The rear half of a robot figure's chest is a cover that also holds the controls. Heights are from the floor, and x and y from the body's upright axis.

- It meets the front half on the plane y = 0. Half widths there: 103 mm up to 918, 147 at 1,022, 172 at 1,125, 187 at 1,196, 146 at 1,232, 47 from 1,280.
- The waist socket is 208 mm wide inside, with its floor at 880, and must not carry the cover.
- The arms start at x ±172. A neck sleeve, 94.6 mm inside, slips over the top and takes an M3 screw at the back, at 1,281.
- Two posts with M4 threads end 102 mm behind the axis, at (±46, 1,174). Two more, at (±25, 1,034), end at 100 mm and carry a 1.9 mm steel plate.
- Touch panel at 1,110: body 120 x 74 mm, screws 131 x 70 mm apart.
- Emergency stop, 22 mm with a key, at (0, 1,034); start button, 19 mm, at (49, 1,034).

This large, thin, rounded cover is vacuum-formed in ABS from 3.5 mm sheet to a 2.6 mm wall. The tool is raised, because the inner face bears on the posts.

Panel and buttons need a flat seat, so the back is cut off level 104.5 mm behind the axis. Its inside then lies at 101.9 mm, on the upper posts' ends and on the steel plate. The four posts carry the cover, and the two beside the stop button take a blow on it.

The lower edge ends at 884 mm, 4 mm above the socket's floor, and has 1 mm of room around it, so the waist carries nothing. The sides stop 1.2 mm short of the arms. The top runs up to 1,286 mm inside the neck sleeve.

The panel's opening is routed to 121 x 75 mm. The stop button's hole is 22.3 mm, with a small hole on its upper edge that clears the key.

The part in build123d (millimetres):

```python
"""Torso back."""

import functools
import math
from itertools import accumulate
from build123d import *

SIDES = (1, -1)  # the robot's left (+x) comes first
CLEAR = {3: 3.4, 4: 4.5, 5: 5.5, 6: 6.6}  # ISO 273 clearance holes
SEAM = 0.09  # each half shell stops this short of its parting plane
SHELL_GAP = 1.2  # between shells that different parts of the frame carry
DRAFT = 2  # degrees, at the parting of the formed halves
BELT_FLOOR = 880
WAIST_FLOAT = 4
TORSO_WALL, WAIST_R = 2.6, 103
TORSO_ROWS = [
    *((z, WAIST_R, WAIST_R, WAIST_R, 2, 0) for z in (820, 870, 918)), (965, 123, 104, 103, 2.2, 0), (1022, 147, 107, 109, 2.5, 2),
    (1080, 162, 114, 113, 2.7, 11), (1125, 172, 113, 115, 2.7, 15), (1165, 184, 102, 112, 2.4, 7), (1196, 187, 86, 100, 2.1, 1),
    (1217, 180, 73, 83, 2, 0), (1232, 146, 64, 71, 2, 0), (1246, 92, 57, 60, 2, 0), (1257, 62, 52, 53, 2, 0), (1268, 48, 48, 48, 2, 0),
    *((z, 47, 47, 47, 2, 0) for z in (1280, 1320, 1370))]
TORSO_Z = (BELT_FLOOR + WAIST_FLOAT, 1286)
BUST_X, BUST_SPREAD = 68, 52
SHOULDER_X, SHOULDER_Z = 172, 1174
BACK_Y = 104.5  # the flat that carries the controls
PANEL_Z, PANEL_CUT, PANEL_CUT_R, PANEL_HOLES = 1110, (121, 75), 4, (131, 70)
BUTTON_Z = 1034
START_X = 49
START_D = 19
STOP_HOLE = 22.3
BUTTON_POST_X = 25
BACK_POST_X = 46
NECK_D = 104
NECK_SCREW_Z = 1281


def sin(degrees):
    return math.sin(math.radians(degrees))


def cos(degrees):
    return math.cos(math.radians(degrees))


def tan(degrees):
    return math.tan(math.radians(degrees))


def corners(length, width, x=0, y=0):
    """The four corners of a rectangular pattern about x, y."""
    return [(x + i * length / 2, y + j * width / 2) for i in SIDES for j in SIDES]


def facing(point, way):
    """A place at point whose z points along way."""
    return Plane(point, z_dir=way).location


def slab(x, y, z):
    """A box between the limits x, y and z."""
    return Solid.make_box(abs(x[1] - x[0]), abs(y[1] - y[0]), abs(z[1] - z[0]), Plane((min(x), min(y), min(z))))


def pin(d, place, start, end):
    """A cylinder along a place's z."""
    return Solid.make_cylinder(d / 2, end - start, Plane(place).offset(start))


def through(rows, steps):
    """A smooth run from 0 to 1 through rows that lie steps apart; it never overshoots them."""
    marks = [0, *accumulate(steps)]
    rates = [[(v - u) / h for u, v in zip(a, b)] for a, b, h in zip(rows, rows[1:], steps)]
    slopes = [rates[0], *([2 * p * q / (p + q) if p * q > 0 else 0 for p, q in zip(a, b)] for a, b in zip(rates, rates[1:])), rates[-1]]

    def row(v):
        k = sum(v * marks[-1] > mark for mark in marks[1:-1])
        h = steps[k]
        t = (v * marks[-1] - marks[k]) / h
        return [(1 + 2 * t) * (1 - t) ** 2 * a + t * (1 - t) ** 2 * h * p + t * t * (3 - 2 * t) * b + t * t * (t - 1) * h * q
                for a, b, p, q in zip(rows[k], rows[k + 1], slopes[k], slopes[k + 1])]
    return row


def arch(u, half, depth, n):
    """Across and out, on half a superellipse that leans in by the draft at its feet."""
    c, s = cos(180 * u), sin(180 * u)
    r = (abs(c) ** n + abs(s) ** n) ** (-1 / n)
    return c * r * (half - tan(DRAFT) * depth * s * (1 - s) ** 4), s * r * depth


def sunk(point, wall, relief=lambda p: 0):
    """The surface that lies a wall inside a half shell's surface point(u, v); a relief lifts it."""
    def normal(u, v, e=1e-4):
        return (point(u + e, v) - point(u - e, v)).cross(point(u, v + e) - point(u, v - e)).normalized()
    inward = math.copysign(1, normal(0, 0.5).dot(point(1, 0.5) - point(0, 0.5)))
    return lambda u, v: point(u, v) + normal(u, v) * inward * (wall - relief(point(u, v)))


def sculpt(point, wall, across, along, relief=lambda p: 0, crowd=lambda p: 1):
    """A loft through even sections of a half shell's surface point(u, v), a wall further in. It reaches a little past the parting; its sections crowd at a relief."""
    fine, wires, skin = 200, [], sunk(point, wall, relief)
    out = (point(1, 0.5) - point(0, 0.5)).cross(point(0, 0.6) - point(0, 0.5)).normalized()
    out *= math.copysign(1, out.dot(point(0.5, 0.5) - point(0, 0.5)))
    marks = [[point(u, k / fine) for u in (0, 0.25, 0.5, 0.75, 1)] for k in range(fine + 1)]
    spacing = through([[k / fine] for k in range(fine + 1)], [crowd((a[-1] + b[-1]) / 2) * sum((q - p).length for p, q in zip(a, b)) for a, b in zip(marks, marks[1:])])
    for j in range(along + 1):
        v = spacing(j / along)[0]
        points = [skin(i / across, v) for i in range(-1, across + 2)]
        if j in (0, along):
            axis = (points[-1] - points[0]).cross(out).normalized()
            points = [p - axis * (p - points[0]).dot(axis) for p in points]
        keel = (points[0] + points[-1]) / 2 - out * (30 - wall)
        wires.append(Wire([Edge.make_spline(points, parameters=list(range(across + 3))), Edge.make_line(points[-1], keel), Edge.make_line(keel, points[0])]))
    return Solid.make_loft(wires)


TORSO_RUN = through(TORSO_ROWS, [math.dist(a[:2], b[:2]) ** 0.7 for a, b in zip(TORSO_ROWS, TORSO_ROWS[1:])])


def torso_point(side, u, v):
    z, half, front, back, n, bust = TORSO_RUN(v)
    x, y = arch(u, half, front if side < 0 else back, n)
    if side < 0:
        y += bust * y / front * sum(math.exp(-((x - at) / BUST_SPREAD) ** 2) for at in (-BUST_X, BUST_X))
    return Vector(x, side * y, z)


@functools.cache
def torso_body(side, inset=0):
    """The front (-1) or back (1) half of the torso as a solid."""
    body = sculpt(functools.partial(torso_point, side), inset, 28, 72)
    return body if side < 0 else body - slab((-200, 200), (BACK_Y - inset, 200), (800, 1400))


def torso_half(side):
    with BuildPart() as shell:
        add(torso_body(side) & slab((-SHOULDER_X + SHELL_GAP, SHOULDER_X - SHELL_GAP), (side * SEAM, side * 200), TORSO_Z))
        add(torso_body(side, TORSO_WALL), mode=Mode.SUBTRACT)
    return shell.part


BACK_HOLES = [(0, BUTTON_Z, STOP_HOLE), (START_X, BUTTON_Z, START_D + 0.3), (0, BUTTON_Z + STOP_HOLE / 2, CLEAR[4]),  # the third clears the stop button's key
              *((s * x, z, d) for x, z, d in ((BACK_POST_X, SHOULDER_Z, CLEAR[4]), (BUTTON_POST_X, BUTTON_Z, CLEAR[5])) for s in SIDES),
              *((x, z, CLEAR[3]) for x, z in corners(*PANEL_HOLES, 0, PANEL_Z))]
NECK_SCREW = facing((0, NECK_D / 2, NECK_SCREW_Z), (0, 1, 0))

with BuildPart() as shell:
    add(torso_half(1))
    with BuildSketch(Plane.XZ.offset(-BACK_Y)):
        with Locations((0, PANEL_Z)):
            RectangleRounded(*PANEL_CUT, PANEL_CUT_R)
        for x, z, d in BACK_HOLES:
            with Locations((x, z)):
                Circle(d / 2)
    extrude(amount=2 * TORSO_WALL, both=True, mode=Mode.SUBTRACT)
    add(pin(CLEAR[3], NECK_SCREW, -12, 0), mode=Mode.SUBTRACT)

result = shell.part
```
